A small telescope's yoke has to turn all the way round on a post, and this part is the pivot. Datum: the post's top face. The post is 13 mm in diameter, with a 7 mm bore 13 mm deep, then a 5.2 mm hole to its lower end at 26.5 mm. Below that is free space 9 mm wide. An M4 lock screw comes in from the side at 5 mm depth. Its marks must never make the pivot bind.

The yoke's base is 2 mm brass strip with a countersunk 2.9 mm hole on the pan axis, for an M2.5 x 8 screw. The yoke must not turn on your part. A resting hand and the telescope press down with 55 N. People also lift the whole product by the telescope, about 10 N, and it must not come apart even with the lock screw removed. Indoor use; 1,200 a year.

Everything here is round and on one axis, so the spigot is turned from C360 bar.

A 13 mm collar, 1.5 mm thick, rests on the post and carries the 55 N. Below it a 6.97 mm journal runs in the 7 mm bore. It is 12.5 mm long, so it stays 0.5 mm off the bottom and the collar always seats.

Around the lock screw the journal is necked to 5.5 mm over 4.4 mm. The M4 tip bears inside the neck, and any burr it raises stays below the running surface.

A 5 mm tail passes through the post. Its 3.2 mm groove, starting 26.7 mm down, takes a standard E-clip with 0.2 mm of play under the post. That clip holds the tripod's weight when the telescope is lifted.

The top is tapped M2.5, 8 mm deep; the yoke's screw uses 6 mm. The screw draws the yoke down, and soft solder stops it turning. Lacquer comes last.

The part in CadQuery (millimetres):

```python
"""Pan spigot. The pan screw bears in its neck; its tail passes through the post, and takes the clip."""

import cadquery as cq

PITCH = {2: 0.4, 2.5: 0.45, 3: 0.5, 4: 0.7, 10: 1}  # ISO metric: coarse, and M10 fine
EDGE = 0.3  # chamfer on turned edges
YOKE_SCREW = 2.5
POST_D = 13
POST_L = 15.5
POST_LOCK = 10.5
POST_STUD = 11
SPIGOT_D, SPIGOT_L, SPIGOT_COLLAR, SPIGOT_NECK_D, SPIGOT_NECK_L = 6.97, 12.5, 1.5, 5.5, 4.4
SPIGOT_THREAD_L, SPIGOT_HOLE_L, TAIL_D, TAIL_PLAY, TAIL_END = 8, 10, 5, 0.2, 2.3
CLIP_GROOVE = 3.2
CLIP_GROOVE_W = 0.65
CLIP_AT = -POST_L - POST_STUD - TAIL_PLAY

neck = POST_LOCK - POST_L
spigot = (
    cq.Workplane("XY")
    .circle(POST_D / 2).extrude(SPIGOT_COLLAR)
    .faces("<Z").workplane().circle(SPIGOT_D / 2).extrude(-neck - SPIGOT_NECK_L / 2)
    .faces("<Z").workplane().circle(SPIGOT_NECK_D / 2).extrude(SPIGOT_NECK_L)
    .faces("<Z").workplane().circle(SPIGOT_D / 2).extrude(SPIGOT_L + neck - SPIGOT_NECK_L / 2)
    .faces("<Z").edges().chamfer(EDGE)
    .faces("<Z").workplane().circle(TAIL_D / 2).extrude(-SPIGOT_L - CLIP_AT)
    .faces("<Z").workplane().circle(CLIP_GROOVE / 2).extrude(CLIP_GROOVE_W)
    .faces("<Z").workplane().circle(TAIL_D / 2).extrude(TAIL_END - CLIP_GROOVE_W)
    .faces("<Z").edges().chamfer(EDGE)
    .faces(">Z").workplane().hole(YOKE_SCREW - PITCH[YOKE_SCREW], SPIGOT_HOLE_L)
    .faces(">Z").workplane().hole(YOKE_SCREW, SPIGOT_THREAD_L)
)

result = spigot
```
